A tracked cargo chassis carries its 18.5 kg battery low between two cross members, and this part holds it there. The members are 524 mm apart and 50 mm high. Lengths are from the middle of that gap, positive rearward, and heights from the members' underside.

The pack is 310 long, 180 wide (±1) and 170 mm high, centred at −71 mm on 3 mm rubber pads 47 to 77 mm off the centreline. Two stops, 3 mm thick and 38 mm high, are welded across the tray 2.5 mm off the pack's ends and keep it from sliding lengthwise; their lower corners are cut off by 8 mm to let water past. Two M6 hold-down studs stand at −242 and +100 mm, with lock nuts up to 8 mm high beneath. Studs and nuts may hang at most 3 mm below the members, where the chassis's ground clearance begins. Cable clips on M4 clinch studs sit on both sides at −195 and +25 mm, 37 mm up. Expect water, mud and jolts of five times gravity. We need 300 a year.

A channel open at the top and ends suits this: the battery drops in, and the ends weld to the cross members. It is laser cut from 2 mm mild steel S235 and bent twice, 524 mm long.

The walls are 185 mm apart inside, leaving 2.5 mm on each side of the pack for its tolerance. They are 43 mm high overall, which stiffens the floor and gives the cable clips a place. Five times the pack's weight is 907 N; even as a point load at mid-span it makes 119 N m, about 56 MPa.

The underside lies 7 mm above the members' underside, so the stud nuts end up to 1 mm below the members. The studs' tips, 10 mm under the tray, end 3 mm below them, just at the limit. The walls finish level with the members' tops.

Two 12 mm drains lie 31 mm off the centreline, between the rubber pads, so water leaves from under the pack. The stud holes are 6.6 mm and the four clip holes 4 mm.

The part in FreeCAD (millimetres):

```python
"""Battery tray. The origin is the middle of its underside, 7 mm above the members' underside; +X is rearward."""

import FreeCAD as App
import Part
from FreeCAD import Vector

SIDES = (-1, 1)
CLEAR = {3: 3.4, 4: 4.5, 5: 5.5, 6: 6.6, 8: 9, 12: 13, 16: 17}  # clearance holes
FRAME_X = 45
FRAME_L = 664
FRAME_TOP = 183
MEMBER = (70, 50, 3)
TRAY_T, TRAY_Z, TRAY_DRAIN, TRAY_DRAIN_SPAN = 2, 140, 12, 62
PACK = (310, 180, 170)
BATTERY_X = -26
PACK_PLAY = 2.5
STUD_OUT = 16
CLIP_XS = (-150, 70)
CLIP_Z = 170
TRAY_L = FRAME_L - 2 * MEMBER[0]
TRAY_W = PACK[1] + 2 * (PACK_PLAY + TRAY_T)
STUD_SPAN = PACK[0] + 2 * STUD_OUT


def pair(at, across=0, up=0):
    return [(at[0] + s * across / 2, at[1] + s * up / 2) for s in SIDES]


def rounded_block(length, width, height, bottom, radius):
    """A block centred on X and Y, with its two lower edges along X rounded."""
    block = Part.makeBox(length, width, height, Vector(-length / 2, -width / 2, bottom))
    edges = [e for e in block.Edges if e.BoundBox.XLength > length / 2 and abs(e.CenterOfMass.z - bottom) < 0.01]
    return block.makeFillet(radius, edges)


wall = FRAME_TOP - TRAY_Z
outside = rounded_block(TRAY_L, TRAY_W, wall, 0, 2 * TRAY_T)
inside = rounded_block(TRAY_L + 20, TRAY_W - 2 * TRAY_T, wall, TRAY_T, TRAY_T)
tray = outside.cut(inside)

holes = []
for x, y in pair((BATTERY_X - FRAME_X, 0), STUD_SPAN):
    holes.append(Part.makeCylinder(CLEAR[6] / 2, 3 * TRAY_T, Vector(x, y, -TRAY_T)))
for x, y in pair((0, 0), up=TRAY_DRAIN_SPAN):
    holes.append(Part.makeCylinder(TRAY_DRAIN / 2, 3 * TRAY_T, Vector(x, y, -TRAY_T)))
for x in CLIP_XS:
    # for the cable clips' clinch studs
    holes.append(Part.makeCylinder(2, 2 * TRAY_W, Vector(x - FRAME_X, -TRAY_W, CLIP_Z - TRAY_Z), Vector(0, 1, 0)))
tray = tray.cut(holes)

result = tray
Part.show(result)
```
